Design the head that carries both jaws of a small air gripper and plugs into its steel housing. From the housing's rim inward, the socket narrows from 17.4 to 15.6 mm across in the first 1.6 mm, at 30° to its axis, and is 15.4 mm from 19.5 to 22.8 mm. Its 1.2 mm wall has two opposite 3.05 mm holes at 5 mm, and a 3 mm round keyway, 6.7 mm off the axis and 40° from a hole, ends at 10 mm. The jaws are 5.9 mm wide and turn with 2.02 × 12 mm pins, 3.5 mm either side of the axis at 2.5 mm. Their tails reach 12.7 mm. A 5.97 mm wedge with flats 4.85 mm apart slides on the axis. An 11.2 mm spring and the piston's 9 mm stem land at 18 mm. The head must stay in against 130 N, yet come out by hand, and each pin loads it with 113 N. It works at 5 to 50 °C; 2,000 a year.

The head needs springy catches, plain bearings and many pockets in one piece. Acetal does all three, and at 2,000 a year moulding beats milling those slits. The close faces are machined afterwards.

Two arms, 5.2 mm wide and 12 mm long, end in 3 mm lugs. They hang from the inner end, so a pull on the head swings them outward into their holes. At 65 N each lug bears 18 MPa on the wall. A round key enters first and lines them up.

The crown is 15.48 mm, 0.08 mm tight, and bears on two lands only, so the press doesn't close the wedge's guide. The pilot is 15.55 mm, which leaves room for the plastic to grow when warm. The pins turn in 2.05 mm seats at 113 / (2.05 × 5.1) = 11 MPa, and milled pads 5.98 mm apart steady the jaws. A bridge from 15 to 18 mm joins the cheeks, holds the 6 mm guide and stops the stem. Two ledges below it keep the wedge from turning.

The part in build123d (millimetres):

```python
"""Cap."""

from math import cos, radians, sin, tan
from build123d import *

BARREL_D = 18
LUG_D, LUG_Z = 3, 5
SOCKET_D = 15.6  # H7, takes the cap; each lug bears on the whole wall, with a mean of 18 MPa at 65 N
SOCKET_L = 22.8
CROWN_SEAT_D, CROWN_SEAT_Z = SOCKET_D - 0.2, 19.5  # H7, the socket's inner end
PRESS_LEAD_L, PRESS_LEAD_ANGLE = 0.5, 25
KEYWAY_D, KEYWAY_DEPTH, KEYWAY_L = 3, 0.4, 10  # a round groove in the socket's wall
KEY_ANGLE = 50  # round the axis from +x
KEY_CIRCLE_R = SOCKET_D / 2 + KEYWAY_DEPTH - KEYWAY_D / 2
PIVOT_X = 3.5
PIVOT_Z = 2.5  # behind the rim
JAW_W = 5.9
HOLE_LEAD = 0.3
PIVOT_BORE_D = 2  # in the jaw, reamed H7, with 1.5 d to both flanks
PIVOT_PIN_D, PIVOT_PIN_L = PIVOT_BORE_D + 0.02, 12  # an oversize dowel
PIN_END = 0.3
PIVOT_PLAY = 0.03
DRAFT = 0.5
CAP_L = 6
CAP_CHAMFER = 1.5
CAP_GAP = 0.3  # seam under the rim: a bent arm holds its lug low, so the cap must go in past its place for the lugs to click
CAP_EDGE_R = 0.1
SLOT_W = 6.05
LUG_FACE = BARREL_D / 2
LUG_SLOPE = 8  # the leading edge enters the housing's mouth, and the loaded edge's round stands clear of the wall
LUG_EDGE_R = 0.2
CAP_STOCK = 0.25  # moulded onto the faces that are machined
CORE_OUT_D, CORE_OUT_Y, CORE_OUT_L = 13.2, 4.5, 5  # two pockets in the end face even the walls
CORNER_R = 0.4  # inside corners
PILOT_D, PILOT_L = SOCKET_D - 0.05, 3.2
CROWN_D, CROWN_TOP = CROWN_SEAT_D + 0.08, SOCKET_L - CAP_GAP - 0.2  # +-0.01: pressed in over the last 2.3 of the way
CROWN_LAND_W, CROWN_RELIEF_D = 12.6, CROWN_SEAT_D - 0.3  # only two lands bear, so the press leaves the guide at its size
PLUG_D = SOCKET_D - 0.2  # as moulded, between pilot and crown
KEY_D, KEY_TOP = KEYWAY_D - 0.1, KEYWAY_L - 1.5  # it enters before the lugs do, and leads them to their holes
GUIDE_D, GUIDE_FOOT, GUIDE_RUN_OUT = 6, 14.4, 0.6  # H7; its cone leads the wedge in between the ledges
GUIDE_AF, LEDGE_Z = 5, 13.5  # two ledges under the bridge clock the wedge by its flats
SLOT_ROOF, BRIDGE_TOP = 15, 18  # the bridge joins both cheeks
SPRING_ROOM_D, SPRING_ROOM_R = 11.6, 0.2
PAD_GAP, PAD_L = JAW_W + 0.08, 5  # milled pads beside the pivots guide the jaws sideways
SLOT_LEAD_X, SLOT_LEAD_ANGLE = 6, 30  # inside the housing the slot flares, and leads the jaws in
CHEEK_BACK = 4.1  # at the lugs' height
ARM_BACK = 5.75  # inner face of a snap arm at the lugs' height
ARM_W, ARM_ROOT = 5.2, 17  # 8 N press a lug in, and stretch its arm by 1.2%
ARM_FLARE = 35  # from its round end, which is flush with the lug, out to the knee
ARM_GAP = 1
WINDOW_FLOOR = 5.3  # of the slits round each arm, from the axis
HOLLOW_FLOOR, HOLLOW_R = 3, 0.6  # the room behind each arm, which narrows between the pivots
CORE_MARGIN = 0.15  # that room is this much wider a side than the arm's end, and than its slits
ENTRY_FLAT_Y, ENTRY_FLAT_L = PIVOT_PIN_L / 2 - PIN_END, 4.4  # drill and pins enter and leave square to these flats
PIVOT_SEAT_D = PIVOT_PIN_D + PIVOT_PLAY  # H7, reamed in line; a mean of 11 MPa at 113 N
CHEEK_BACK_PLANE = Plane((0, -CHEEK_BACK, LUG_Z), z_dir=(0, -cos(radians(DRAFT)), sin(radians(DRAFT))))
ARM_BACK_PLANE = Plane((0, -ARM_BACK, LUG_Z), z_dir=(0, cos(radians(DRAFT)), sin(radians(DRAFT))))


def slope(angle):
    return tan(radians(angle))


def corners_at(sketch, points):
    """The corners of a sketch that lie at the given points."""
    return [v for v in sketch.vertices() if any((Vector(v) - Vector(p)).length < 1e-4 for p in points)]


def both_sides(flank):
    """The corners of an outline that is symmetric about its upright axis."""
    return [*flank, *[(-x, z) for x, z in reversed(flank)]]


def cap_slot(reach=BARREL_D):
    """The +x half of the jaws' slot as moulded, with its pads and ledges, drafted from the middle outward."""
    side, pad, ledge = SLOT_W / 2, PAD_GAP / 2 - CAP_STOCK, GUIDE_AF / 2
    low, high = PIVOT_Z - PAD_L / 2, PIVOT_Z + PAD_L / 2
    flank = [(side, -2 * CAP_L), (side, low), (pad, low), (pad, high), (side, high),
             (side, LEDGE_Z - side + ledge), (ledge, LEDGE_Z), (ledge, SLOT_ROOF)]
    with BuildPart() as slot:
        with BuildSketch(Plane.YZ):
            Polygon(*both_sides(flank), align=None)
        extrude(amount=reach)
        draft(slot.faces().filter_by(Axis.X, reverse=True), Plane.YZ, -DRAFT)
        roof = slot.faces().sort_by(Axis.Z)[-1]
        fillet(roof.edges().sort_by(SortBy.LENGTH)[-2:], CORNER_R)
        # Lead-in
        wide = pad + (BARREL_D / 2 - SLOT_LEAD_X) * slope(SLOT_LEAD_ANGLE)
        with BuildSketch(Plane.XY.offset(-CAP_GAP)):
            Polygon((SLOT_LEAD_X, 0), (reach, 0), (reach, wide), (BARREL_D / 2, wide), (SLOT_LEAD_X, pad), align=None)
            mirror(about=Plane.XZ)
        extrude(amount=LEDGE_Z)
    return slot.part


def arm_flare(grown):
    """Where an arm's flank leaves its round end, and its knee, as (x, z); grown moves both outward."""
    radius, knee = LUG_D / 2 + grown, ARM_W / 2 + grown
    x, z = radius * cos(radians(ARM_FLARE)), LUG_Z - radius * sin(radians(ARM_FLARE))
    return [(x, z), (knee, z + (knee - x) / slope(ARM_FLARE))]


def arm_outline(grown=0):
    """A snap arm from outside, up to where its root's rounds begin."""
    with BuildSketch() as outline:
        with Locations((0, LUG_Z)):
            Circle(LUG_D / 2 + grown)
        Polygon(*both_sides([*arm_flare(grown), (ARM_W / 2 + grown, ARM_ROOT - ARM_GAP / 2)]), align=None)
    return outline.sketch


def cap_hollows():
    """The room behind both snap arms, with round corners where it passes their roots."""
    wide = ARM_W / 2 + ARM_GAP + CORE_MARGIN
    apex_z = LUG_Z - (LUG_D / 2 + CORE_MARGIN) / sin(radians(ARM_FLARE))
    wide_z = apex_z + wide / slope(ARM_FLARE)
    flank = [((HOLLOW_FLOOR - apex_z) * slope(ARM_FLARE), HOLLOW_FLOOR), (wide, wide_z),
             (wide + (CROWN_TOP - wide_z) * slope(DRAFT), CROWN_TOP)]
    with BuildPart() as hollows:
        with BuildSketch(Plane.XZ):
            Polygon(*both_sides(flank), align=None)
        extrude(amount=PLUG_D / 2)
        split(bisect_by=CHEEK_BACK_PLANE)
        split(bisect_by=ARM_BACK_PLANE)
        fillet(hollows.edges().sort_by(SortBy.LENGTH)[-4:], HOLLOW_R)
        mirror(about=Plane.XZ)
    return hollows.part


def cap_windows():
    """The round-ended slits that free both snap arms, and the flats at both ends of the pivot pins."""
    arm, opening = arm_outline(), arm_outline(ARM_GAP)
    with BuildPart() as windows:
        with BuildSketch(Plane.XZ.offset(WINDOW_FLOOR)):
            add(opening)
            add(arm, mode=Mode.SUBTRACT)
            with Locations(*both_sides([((ARM_W + ARM_GAP) / 2, ARM_ROOT - ARM_GAP / 2)])):
                Circle(ARM_GAP / 2)
        extrude(amount=BARREL_D / 2)
        with BuildSketch(Plane.XZ.offset(ENTRY_FLAT_Y)):
            with Locations((0, PIVOT_Z)):
                Rectangle(BARREL_D, ENTRY_FLAT_L)
            add(arm, mode=Mode.SUBTRACT)
        extrude(amount=BARREL_D / 2)
        mirror(about=Plane.XZ)
    return windows.part


def cap_guide(stock=0):
    """The return spring's room and the wedge's way through the bridge, each with its lead-in."""
    guide, room, end = GUIDE_D / 2 - stock, SPRING_ROOM_D / 2, GUIDE_FOOT - GUIDE_RUN_OUT
    mouth = room + (CROWN_TOP - BRIDGE_TOP) * slope(DRAFT)
    with BuildPart() as way:
        with BuildSketch(Plane.XZ) as section:
            Polygon((0, end), (GUIDE_D / 2 - GUIDE_RUN_OUT, end), (guide, GUIDE_FOOT),
                    (guide, BRIDGE_TOP - HOLE_LEAD), (guide + HOLE_LEAD, BRIDGE_TOP), (room, BRIDGE_TOP),
                    (mouth, CROWN_TOP - HOLE_LEAD), (mouth + HOLE_LEAD, CROWN_TOP), (0, CROWN_TOP), align=None)
            fillet(corners_at(section, [(room, BRIDGE_TOP)]), SPRING_ROOM_R)
        revolve(axis=Axis.Z)
    return way.part


def cap_core_outs():
    """The pockets in the end face, one in each half of the collar."""
    with BuildPart() as pockets:
        with BuildSketch(Plane.XY.offset(-CAP_L)) as mouth:
            Circle(CORE_OUT_D / 2)
            split(bisect_by=Plane.XZ.offset(CORE_OUT_Y))
            fillet(mouth.vertices(), 1.5 * CORNER_R)
        extrude(amount=CORE_OUT_L, taper=2 * DRAFT)
        fillet(pockets.faces().sort_by(Axis.Z)[-1].edges(), CORNER_R)
        mirror(about=Plane.XZ)
    return pockets.part


def cap_skin(stock=0):
    """Collar, pilot, plug and crown, with both lugs and the key, before they are hollowed."""
    cap, pilot, plug, crown = BARREL_D / 2, PILOT_D / 2 + stock, PLUG_D / 2, CROWN_D / 2 + stock
    lug_face = Plane((0, -LUG_FACE, LUG_Z), z_dir=(0, -cos(radians(LUG_SLOPE)), sin(radians(LUG_SLOPE))))
    with BuildPart() as skin:
        with BuildSketch(Plane.XZ):
            with Locations((0, LUG_Z)):
                Circle(LUG_D / 2)
        extrude(amount=BARREL_D)
        split(bisect_by=lug_face, keep=Keep.BOTTOM)
        fillet(skin.faces().sort_by(Axis.Y)[0].edges(), LUG_EDGE_R)
        mirror(about=Plane.XZ)
        with BuildSketch(Plane.XZ) as section:
            Polygon((0, -CAP_L), (cap - CAP_CHAMFER, -CAP_L), (cap, CAP_CHAMFER - CAP_L), (cap, -CAP_GAP), (pilot, -CAP_GAP),
                    (pilot, PILOT_L), (plug, PILOT_L), (plug, CROWN_SEAT_Z), (crown, CROWN_SEAT_Z), (crown, CROWN_TOP - PRESS_LEAD_L),
                    (crown - PRESS_LEAD_L * slope(PRESS_LEAD_ANGLE), CROWN_TOP), (0, CROWN_TOP), align=None)
            fillet(corners_at(section, [(cap, -CAP_GAP)]), CAP_EDGE_R)
        revolve(axis=Axis.Z)
        # Relief between the crown's lands
        with BuildSketch(Plane.XY.offset(CROWN_SEAT_Z - PRESS_LEAD_L)):
            Circle(cap)
            Circle(CROWN_RELIEF_D / 2, mode=Mode.SUBTRACT)
            Rectangle(CROWN_LAND_W, 2 * BARREL_D, mode=Mode.SUBTRACT)
        extrude(amount=SOCKET_L - CROWN_SEAT_Z + PRESS_LEAD_L, mode=Mode.SUBTRACT)
        # Key, with a ball nose that finds the keyway
        with Locations((0, 0, KEY_TOP)), PolarLocations(KEY_CIRCLE_R, 1, KEY_ANGLE):
            Cylinder(KEY_D / 2, KEY_TOP - LUG_Z, align=(Align.CENTER, Align.CENTER, Align.MAX))
            Sphere(KEY_D / 2)
    return skin.part


def cap_body(stock=0):
    """The cap before its pads and pin seats are cut; stock is left on the turned faces."""
    skin, slot, rooms = cap_skin(stock), cap_slot(), [cap_hollows(), cap_windows(), cap_guide(stock), cap_core_outs()]
    with BuildPart() as body:
        add(skin)
        with PolarLocations(0, 2):
            add(slot, mode=Mode.SUBTRACT)
        for room in rooms:
            add(room, mode=Mode.SUBTRACT)
    return body.part


body = cap_body()
with BuildPart() as cap:
    add(body)
    # Pads
    with Locations((0, 0, PIVOT_Z)):
        Box(BARREL_D, PAD_GAP, 2 * PAD_L, mode=Mode.SUBTRACT)
    # Bearings of the pivot pins, through both cheeks
    with Locations(*[Plane((x, -ENTRY_FLAT_Y, PIVOT_Z), z_dir=(0, -1, 0)) for x in (PIVOT_X, -PIVOT_X)]):
        CounterSinkHole(PIVOT_SEAT_D / 2, PIVOT_SEAT_D / 2 + HOLE_LEAD, BARREL_D, 90)

result = cap.part
```
